The rotor core of a small servo motor is two stacks of 24 equally thick sheets, each 8.4 mm long. This is a stack's end sheet. It must lock to its neighbour in the stack, yet come away freely from the next stack in the line. Needed: 200,000 a year.

- Shaft: 16.04 mm, with a keyway 4 mm wide whose floor lies 6.8 mm from the axis. The stack slides on and is bonded.
- Ten magnets sit on a 27.9 mm diameter, each spanning 33 degrees and 1.2 mm thick at its edges. They must be located sideways. One magnet's centre lies 1.5 degrees anticlockwise of the keyway's middle, seen from this sheet's free side.
- Its neighbour has four round pegs, 1.02 mm across and 0.2 mm high, on a 10.5 mm radius, at 45 degrees to the keyway and every quarter turn.
- It carries the magnets' flux, which is steady in the core, as both turn together, but for a ripple from the stator's slots.

Twenty-four sheets in 8.4 mm make each one 0.35 mm, a stock gauge of electrical steel. M270-35A carries the flux with low loss, and a progressive die stamps it.

The four interlocks are pierced right through at 1.0 mm. The neighbour's pegs grip there by 0.02 mm, but this sheet has no pegs of its own, so the next stack finds nothing to hold.

The 16.08 mm bore leaves 0.04 mm on the diameter for adhesive. A tab 3.94 mm wide enters the keyway and stops 0.1 mm above its floor, so it sets the angle without lifting the sheet.

Between magnets there is a 3 degree gap, 0.73 mm at the seat. A rib 0.6 mm wide stands in each gap and rises 0.45 mm, well below the magnets' edges. The ribs are turned 1.5 degrees from the symmetrical place, as the magnets ask.

CAD program (CadQuery, mm):

```python
"""Rotor parting lamination."""

from math import cos, radians, sin
import cadquery as cq

SHEET_T = 0.35
STATOR_BORE = 35
INTERLOCK_D = 1
CORE_SEAT_D = 16
KEY_W, KEY_FLOOR = 4, 6.8
POLES, ROW_SKEW, MAGNETIC_GAP = 10, 3, 0.55
MAGNET_T = 3
CORE_D = STATOR_BORE - 2 * (MAGNETIC_GAP + MAGNET_T)
CORE_INTERLOCK_R = 10.5


def polar(radius, angle):
    return radius * cos(radians(angle)), radius * sin(radians(angle))


def pinwheel(point):
    """A point and its three copies, a quarter turn apart."""
    x, y = point
    return [(x, y), (-y, x), (-x, -y), (y, -x)]


CORE_INTERLOCKS = pinwheel(polar(CORE_INTERLOCK_R, 45))


def core_blank():
    """The poles stand half the skew off the tab, so that the stack of the second row is only turned over."""
    pole = (
        cq.Workplane("XY")
        .box(0.9, 0.6, SHEET_T, centered=(True, True, False))
        .edges("|Z")
        .fillet(0.2)
    )
    tab = (
        cq.Workplane("XY")
        .box(KEY_W - 0.06, 3, SHEET_T, centered=(True, False, False))
        .edges("|Z")
        .fillet(0.2)
        .translate((0, KEY_FLOOR + 0.1, 0))
    )
    return (
        cq.Workplane("XY")
        .circle(CORE_D / 2)
        .circle(CORE_SEAT_D / 2 + 0.04)
        .extrude(SHEET_T)
        .polarArray(CORE_D / 2, 90 + 180 / POLES + ROW_SKEW / 2, 360, POLES)
        .eachpoint(lambda loc: pole.val().moved(loc), combine=True)
        .union(tab)
    )


result = (
    core_blank()
    .pushPoints(CORE_INTERLOCKS)
    .circle(INTERLOCK_D / 2)
    .cutThruAll()
)
```
